A tracked mower needs 800 of these a year: wheels that carry its weight on the inside of a rubber track, in mud and grit. The wheel turns on two sealed bearings, 20 × 47 × 14 mm, whose inner rings sit on a fixed axle with their outer faces 80 mm apart; the track's running face lies 56 mm below the axle, and along its middle runs a double row of guide horns, 48 mm wide over both and 21 mm high, which the wheel must straddle. It hangs between two walls 90 mm apart under a plate 63 mm above the axle, and may have to take 2.1 kN alone.

The guide horns rule out a plain drum, so the wheel has two treads of 112 mm diameter with a 54 mm gap. That leaves 3 mm on each side of the horns. Between the treads the hub is 62 mm thick, which clears the horn tips by 4 mm.

Turning such a deep groove from solid would waste most of the metal. At 800 a year, a sand casting in ductile iron pays for its pattern, with one core in the hub and one between the treads. Webs and rims are 7 mm thick, corners have 3 mm fillets, and the hub's outside tapers by 5 degrees to leave the mould.

Only treads, hub faces and bearing seats are turned. The treads' inner edges are rounded to 1 mm, as sharp ones would cut the guide horns that rub on them when the mower turns. The seats are 0.02 mm under the bearing's diameter for a press fit, and 14.1 mm deep, which leaves 0.1 mm behind each outer ring. This is room, not end float, as pressed rings stay where they are put. The second bearing goes in only until its inner ring meets the axle's collar, which is 52 mm long; with both pressed home, the pair would be squeezed by 0.2 mm.

The model, in build123d:

```python
"""Roller."""

import math
from build123d import *

SIDES = (-1, 1)
BEARING_PRESS = 0.02
BEARING_FLOAT = 0.2
ROLLER_R = 56
WHEEL_W = 78
WHEEL_GAP = 54
RIM_T = 7
WEB_T = 7
HUB_D = 62
HUB_W = 80
HUB_BORE = 41
WHEEL_BEARING = (20, 47, 14)  # 6204


def tan(degrees):
    return math.tan(math.radians(degrees))


def outline(points, radii=None):
    """A polygon with rounded corners."""
    with BuildSketch(mode=Mode.PRIVATE) as s:
        with BuildLine():
            Polyline(*points, close=True)
        make_face()
        radii = radii if isinstance(radii, (list, tuple)) else [radii] * len(points)
        for p, r in zip(points, radii):
            if r:
                fillet(s.vertices().sort_by_distance(Vector(p))[0], r)
    return s.sketch_local


def turned(profile, fillets=None):
    """A solid of revolution about z from (radius, z) points; fillets gives the radius at some of them."""
    with BuildPart(mode=Mode.PRIVATE) as p:
        with BuildSketch(Plane.XZ):
            add(outline(profile, [(fillets or {}).get(point) for point in profile]))
        revolve(axis=Axis.Z)
    return p.part


def wheel_face(r, stock=0, draft=5):
    """The outer face of the casting, from the hub to the rim."""
    rim, hub, web = r - RIM_T, HUB_D / 2, WHEEL_GAP / 2 + WEB_T
    return [(hub - stock * tan(draft), HUB_W / 2 + stock), (hub + (HUB_W / 2 - web) * tan(draft), web), (rim - 2, web), (rim, WHEEL_W / 2)]


WHEEL_WAIST = [(HUB_D / 2, WHEEL_GAP / 2)]
WHEEL_SEAT_D, WHEEL_SEAT_L = WHEEL_BEARING[1] - BEARING_PRESS, WHEEL_BEARING[2] + BEARING_FLOAT / 2


def wheel_fillets(r):
    inner_edges = {(r, s * WHEEL_GAP / 2): 1 for s in SIDES}  # the track's guide horns rub on them
    return {(u, s * z): 3 for u, z in wheel_face(r)[1:3] + WHEEL_WAIST for s in SIDES} | inner_edges


r = ROLLER_R

seat, h, w = WHEEL_SEAT_D / 2, HUB_W / 2, WHEEL_W / 2
half = [(HUB_BORE / 2, h - WHEEL_SEAT_L), (seat, h - WHEEL_SEAT_L), (seat, h - 1), (seat + 1, h), *wheel_face(r), (r - 2, w), (r, w - 2), (r, WHEEL_GAP / 2), *WHEEL_WAIST]
with BuildPart() as p:
    add(turned(half + [(u, -z) for u, z in half[::-1]], wheel_fillets(r)))

result = p.part
```
